A six-armed cargo drone needs a cover over the electronics on its hub. Heights are from the cover's lower rim, positions from the hub's centre.

1. Six arms leave the hub every 60°, the first along x. Each is 60 mm wide and its top is at 39 mm. A 3 mm antenna lead lies over two of them, up to 46 mm.
2. It clears a plate whose top is at 41 mm. The plate reaches x ±178 at the two arms along x, within y ±46, but only x ±152 beyond y ±77. It reaches y ±204, and its slanted edges stand 202 mm out along the other four arms.
3. It clears electronics up to 85 mm at the centre.
4. Two upright walls, 84 mm wide, carry it. They lean inward by 3°, with outer faces at y ±208.2 at a height of 35 mm. There they have M3 threads: at x -34, 0 and 34 on the -y wall, and at x 0 on the other.
5. It lifts straight off for service.
6. Sun, showers, rotor wash, -20 to 50 °C.
7. 50 a year.

At 50 a year a light shell this size suits vacuum forming, which needs one raised tool. ASA stands sun better than ABS. The 2 mm wall is formed with 3° of draft, so the end faces lie flat on the leaning walls.

Six notches, 76 mm wide and 54 mm high, are routed up from the rim. They leave 8 mm beside each arm and 15 mm above it, which passes the antenna leads. Because they are open below, the cover lifts straight off.

The top is a shallow dome with a 900 mm radius, so water runs off. A shield raised by 10 mm and three recesses on each shoulder break up the large faces. The recesses are closed and let no rain in. At the centre the inside is at 106 mm, 21 mm above the electronics.

Four 3.4 mm holes are drilled square to the end faces in a jig, for M3 screws.

The part in CadQuery (millimetres):

```python
"""Canopy."""

import math
import cadquery as cq

ARMS, ARM_STEP = 6, 60
CLEAR = {3: 3.4, 4: 4.5, 5: 5.5, 6: 6.6, 8: 9.0}
CANOPY_WALL, CANOPY_DRAFT = 2, 3
CANOPY_END, CANOPY_SLANT, CANOPY_SIDE, CANOPY_CHEEK = 212, 210, 160, 186
CHEEK_Y, CHEEK_FOOT_Y, CANOPY_CORNER, CANOPY_EDGE = 50, 70, 14, 5
CROWN_H, CROWN_R = 98, 900
SHOULDER_X, SHOULDER_DROP = 122, 7
SHIELD = [(0, -156), (88, -80), (72, 130), (0, 92), (-72, 130), (-88, -80)]
SHIELD_H, SHIELD_DRAFT = 10, 40
GILL_X, GILL_YS, GILL_L, GILL_W, GILL_DEPTH, GILL_ANGLE = 109, (-54, -20, 14), 28, 14, 2.5, 15
NOTCH_W, NOTCH_H = 76, 54
CANOPY_SCREW_H, CANOPY_SCREW_PITCH = 35, 34
SIN, COS = math.sin(math.radians(ARM_STEP)), math.cos(math.radians(ARM_STEP))
LEAN = math.tan(math.radians(CANOPY_DRAFT))


def hub_plan(inset):
    quarter = [
        (CANOPY_CHEEK, CHEEK_Y),
        (CANOPY_SIDE, CHEEK_FOOT_Y),
        (CANOPY_SIDE, (CANOPY_SLANT - CANOPY_SIDE * COS) / SIN),
        ((CANOPY_SLANT - CANOPY_END * SIN) / COS, CANOPY_END),
    ]
    half = quarter + [(-x, y) for x, y in reversed(quarter)]
    points = half + [(-x, -y) for x, y in half]
    plan = cq.Wire.makePolygon([cq.Vector(x, y, 0) for x, y in points], close=True)
    plan = plan.fillet2D(CANOPY_CORNER, plan.Vertices())
    return plan.offset2D(-inset)[0] if inset else plan


SKIRT_NORMAL = cq.Vector(0, 1, LEAN).normalized()


def crown(lift):
    """The sphere that the canopy's top follows, lifted along its normal."""
    return cq.Workplane("XZ", origin=(0, 0, CROWN_H - CROWN_R)).sphere(CROWN_R + lift)


def dome(depth, drop):
    return (
        cq.Workplane("XY")
        .add(hub_plan(depth * math.hypot(1, LEAN)))
        .toPending()
        .extrude(CROWN_H + SHIELD_H, taper=CANOPY_DRAFT)
        .intersect(crown(-depth - drop))
        .faces(">Z")
        .edges()
        .fillet(CANOPY_EDGE - depth)
    )


def shield(depth):
    slope, foot = math.radians(SHIELD_DRAFT), CROWN_H - 18
    plans = []
    for z in (foot, CROWN_H + SHIELD_H + 1):
        amount = (CROWN_H - 6 - z) * math.tan(slope) - depth / math.cos(slope)
        plan = cq.Workplane("XY", origin=(0, 0, z)).polyline(SHIELD).close().offset2D(amount, "intersection")
        plans.append(plan.val())
    return cq.Workplane(obj=cq.Solid.makeLoft(plans, True)).intersect(crown(SHIELD_H - depth))


def capsule(length, r):
    end, bend = length / 2, r * math.sqrt(0.5)
    return (
        cq.Workplane("XY")
        .moveTo(-end - r, 0)
        .threePointArc((-end - bend, -bend), (-end, -r))
        .lineTo(end, -r)
        .threePointArc((end + bend, -bend), (end + r, 0))
        .close()
        .revolve(360, (0, 0, 0), (1, 0, 0))
    )


def canopy_body(depth):
    """The canopy as a solid from its rim up, depth under its skin."""
    reach, top = SHOULDER_X + CROWN_H - depth * math.sqrt(2), CROWN_H + SHIELD_H
    shoulders = (
        cq.Workplane("XZ")
        .polyline([(-reach, 0), (reach, 0), (reach - top, top), (top - reach, top)])
        .close()
        .extrude(CANOPY_END + 10, both=True)
    )
    body = dome(depth, 0).intersect(shoulders).union(dome(depth, SHOULDER_DROP))
    for side in (-1, 1):
        for y in GILL_YS:
            height = CROWN_H - CROWN_R + math.sqrt(CROWN_R**2 - GILL_X**2 - y**2)
            scoop = (
                capsule(GILL_L - GILL_W / 2, GILL_W / 2 + depth)
                .rotate((0, 0, 0), (0, 0, 1), side * GILL_ANGLE)
                .rotate((0, 0, 0), (0, 1, 0), side * 7)
                .translate((side * GILL_X, y, height - GILL_DEPTH + GILL_W / 2))
            )
            body = body.cut(scoop)
    return body.union(shield(depth))


notches = (
    cq.Workplane("XY")
    .polarArray(CANOPY_CHEEK, 0, 360, ARMS)
    .box(70, NOTCH_W, NOTCH_H, centered=(True, True, False))
)

skirt = cq.Plane(
    origin=cq.Vector(0, CANOPY_END - CANOPY_SCREW_H * LEAN, CANOPY_SCREW_H) + SKIRT_NORMAL,
    xDir=(1, 0, 0),
    normal=SKIRT_NORMAL * -1,
)
front_hole = cq.Workplane(skirt).circle(CLEAR[3] / 2).extrude(CANOPY_WALL + 2)
back_holes = (
    cq.Workplane(skirt)
    .rarray(CANOPY_SCREW_PITCH, 1, 3, 1)
    .circle(CLEAR[3] / 2)
    .extrude(CANOPY_WALL + 2)
    .rotate((0, 0, 0), (0, 0, 1), 180)
)

result = (
    canopy_body(0)
    .cut(canopy_body(CANOPY_WALL))
    .cut(notches)
    .cut(back_holes)
    .cut(front_hole)
)
```
